We need the drive wheel for a toy robot of about 400 g that runs on indoor floors and thin rugs. There are two on each robot, so 200,000 a year.

The shaft's axis runs 39 mm above the floor. Its end is a hexagon 6 mm long, 8.1 mm across flats at the root and 8.0 mm at the tip. The tip has a pilot hole for a 2.3 × 8 mm tapping screw with a 4.4 mm head. Measured outward from the hexagon's root, the body's flank ends at −3.5 mm and a 12 mm sleeve round the shaft at −0.3 mm. Stay within +20 mm.

The drive slips at 0.16 N m. A child may lean on the robot, which puts up to 100 N on one wheel, or pull the wheel outward with 90 N. Its outer face is in full view and should look like armour, with raised detail.

An axle 39 mm above the floor makes this a 78 mm wheel. It is moulded in ABS and drawn along the axis, so face and tread form on one side, ribs and socket on the other.

The disc is 2 mm thick, and 1.5 mm under the eight ring grooves in its face. Twelve ribs behind it, about 1.1 mm wide, are deepest beside the hub, where the 100 N bends the disc most. The two raised pads are hollow behind, which keeps their walls from sinking. Eighty grooves, 0.45 mm deep, give the tread its pattern.

The socket tapers with the hexagon, from 8.2 mm at its mouth to 8.1 mm at its floor, and the wheel seats on the hexagon's end. The screw clamps a floor 1.6 mm thick. A 90 N pull shears this round the head at 90/(π × 4.4 × 1.6) = 4 MPa. A deep recess hides the head.

The part in FreeCAD (millimetres):

```python
"""Wheel. z runs outward along the axis from the rim's inner edge; the hexagon's root lies at z = -0.8.
SLEEVE_END, HUB_X and WHEEL_X are measured from the robot's middle."""

import math
import FreeCAD as App
import Part
from FreeCAD import Vector

DRAFT = 1
WHEEL_D = 78
SLEEVE_END = 46.4
WHEEL_X, TREAD_W, TREAD_RIBS, WHEEL_W = 47.5, 10.2, 80, 13
TREAD_DEPTH, RIM, FACE_Z, FIELD_Z, DISC_Z, SPOKE_Z = 0.45, 2, 11, 10.4, 8.4, 6.2
FIELD_R, RINGS, RING_PITCH, RING_DEPTH = 30.3, 8, 2.2, 0.5
PAD, PAD_BORDER = [(10, -7.4), (42, -22), (42, 22), (10, 7.4)], 1
SPOKES, HUB_D, HUB_RECESS, HUB_FLOOR, OCTAGON_R = 12, 13.4, 6.8, 1.6, 6.6
SCREW_HOLE = 2.6
HEX_AF = 8
HEX_L = 6
HUB_X = SLEEVE_END + 0.3
ORIGIN, Z_AXIS = Vector(0, 0, 0), Vector(0, 0, 1)


def slope(degrees):
    return math.tan(math.radians(degrees))


def outset(points, by):
    """The polygon with every side moved outward."""
    sides = list(zip(points, points[1:] + points[:1]))
    turn = math.copysign(1, sum(a[0] * b[1] - a[1] * b[0] for a, b in sides))
    normals = [Vector(b[1] - a[1], a[0] - b[0], 0).normalize() * turn for a, b in sides]
    moved = [Vector(p[0], p[1], 0) + (m + n) * (by / (1 + m.dot(n))) for p, m, n in zip(points, normals[-1:] + normals, normals)]
    return [(p.x, p.y) for p in moved]


def oblong(u, v, width, height):
    return [(u - width / 2, v - height / 2), (u + width / 2, v - height / 2), (u + width / 2, v + height / 2), (u - width / 2, v + height / 2)]


def ring(points, z, radius=0):
    """The closed outline at height z, its corners rounded to the radius."""
    corners = [Vector(x, y, z) for x, y in points]
    if not radius:
        return Part.makePolygon(corners + corners[:1])
    arcs = []
    for before, corner, after in zip(corners[-1:] + corners, corners, corners[1:] + corners[:1]):
        u, v = (before - corner).normalize(), (after - corner).normalize()
        half = u.getAngle(v) / 2
        reach = radius / math.tan(half)
        middle = corner + (u + v).normalize() * (radius / math.sin(half) - radius)
        arcs.append((corner + u * reach, middle, corner + v * reach))
    edges = []
    for arc, following in zip(arcs, arcs[1:] + arcs[:1]):
        edges += [Part.Arc(*arc).toShape(), Part.LineSegment(arc[2], following[0]).toShape()]
    return Part.Wire(edges)


def prism(points, start, end, draft, radius=0, grow=0):
    """The outline, true to size at start, drawn to end along z and narrowing by the draft."""
    narrowed = grow - abs(end - start) * slope(draft)
    return Part.makeLoft([ring(outset(points, grow), start, radius), ring(outset(points, narrowed), end, radius)], True, True)


def peg(d, start, end, draft):
    """A round core pin, d across at start and narrowing toward end."""
    length = end - start
    return Part.makeCone(d / 2, d / 2 - length * slope(draft), length, Vector(0, 0, start))


def turned(profile, seam=180):
    """A body of revolution about z, from its half section (r, z), with its seam at the given angle."""
    points = [Vector(x, 0, z) for x, z in profile]
    face = Part.Face(Part.makePolygon(points + points[:1]))
    return face.revolve(ORIGIN, Z_AXIS, 360).rotated(ORIGIN, Z_AXIS, seam)


def around(shape, count, start=0):
    return [shape.rotated(ORIGIN, Z_AXIS, start + 360 * k / count) for k in range(count)]


def regular(radius, sides, start=0):
    angles = [math.radians(start + 360 * k / sides) for k in range(sides)]
    return [(radius * math.cos(a), radius * math.sin(a)) for a in angles]


r, hub, floor = WHEEL_D / 2, HUB_X - WHEEL_X, HUB_X - WHEEL_X + HEX_L
edge = r - TREAD_W * slope(DRAFT)
rings = [FIELD_R - 0.5 - RING_PITCH * (k + 1) for k in range(RINGS)]
field = [(at + out, FIELD_Z - down) for at in rings for out, down in ((0.6, 0), (0.2, RING_DEPTH), (-0.2, RING_DEPTH), (-0.6, 0))]
pad_cone = [(0, 5), (edge - 0.1, 5), (edge - 0.2, TREAD_W + 0.9), (edge - 2.4, WHEEL_W - 0.7), (FIELD_R + 2, WHEEL_W), (0, WHEEL_W)]

hollow = turned([(HUB_D / 2, hub - 1), (r - RIM, hub - 1), (r - RIM - 0.2, DISC_Z - 0.8), (r - RIM - 1, DISC_Z), (HUB_D / 2 + 0.2, DISC_Z)])
pad_hollow = prism(PAD, DISC_Z - 1, WHEEL_W, 3, 1, -2.6).common(
    turned([(0, 5), (r - 3.4, 5), (r - 3.6, 10.3), (FIELD_R + 2, 10.9), (0, 10.9)]))
hollow = hollow.fuse(around(pad_hollow, 2))
spoke = [(4, 2), (11, 2), (15, SPOKE_Z), (r, SPOKE_Z), (r, 12), (4, 12)]
spoke_points = [Vector(x, -1, z) for x, z in spoke]
spoke_body = Part.Face(Part.makePolygon(spoke_points + spoke_points[:1])).extrude(Vector(0, 2, 0))
hollow = hollow.cut(around(spoke_body.common(prism(oblong(r / 2, 0, r, 1.2), 12, 1, 0.6)), SPOKES))

# the seam lies in a tread groove, behind a pad
wheel = turned([(0, hub), (HUB_D / 2 + 1, hub), (HUB_D / 2 + 1, 0), (r, 0), (edge, TREAD_W), (FIELD_R + 2.7, FACE_Z), (FIELD_R, FACE_Z),
                (FIELD_R - 0.5, FIELD_Z), *field, (0, FIELD_Z)], 180 + 180 / TREAD_RIBS)
pad, border = prism(PAD, FIELD_Z - 1, WHEEL_W + 0.2, 12, 2, 0), prism(PAD, FIELD_Z - 1, FACE_Z + 0.5, 12, 2.8, PAD_BORDER)
wheel = wheel.fuse(around(pad.fuse(border).common(turned(pad_cone)), 2))
groove = [(r - TREAD_DEPTH, -0.35), (r + 0.3, -0.7), (r + 0.3, 0.7), (r - TREAD_DEPTH, 0.35)]
wheel = wheel.cut(around(prism(groove, 0, WHEEL_W, -DRAFT), TREAD_RIBS, 180 / TREAD_RIBS))
panel = prism(PAD, WHEEL_W - 0.4, WHEEL_W + 1, -20, 1, -2.9).common(
    turned([(0, 11), (FIELD_R + 1, 11), (FIELD_R + 1.5, 15), (0, 15)]))
wheel = wheel.cut(around(panel, 2))
wheel = wheel.cut(prism(regular(OCTAGON_R, 8, 22.5), FIELD_Z - 0.5, FIELD_Z + 0.1, -20))
wheel = wheel.fuse(prism(regular(OCTAGON_R - 1.2, 8, 22.5), FIELD_Z - 0.6, FIELD_Z - 0.1, 20))
wheel = wheel.cut(hollow)
wheel = wheel.cut([prism(regular((HEX_AF + 0.1) / math.sqrt(3), 6), floor, hub - 0.1, -0.6),
                   peg(HEX_AF + 2, hub - 0.1, hub + 0.9, 45),
                   Part.makeCylinder(SCREW_HOLE / 2, 8 - floor, Vector(0, 0, floor)),
                   peg(HUB_RECESS - 0.2, floor + HUB_FLOOR, WHEEL_W, -DRAFT)])

result = wheel.removeSplitter()
Part.show(result)
```
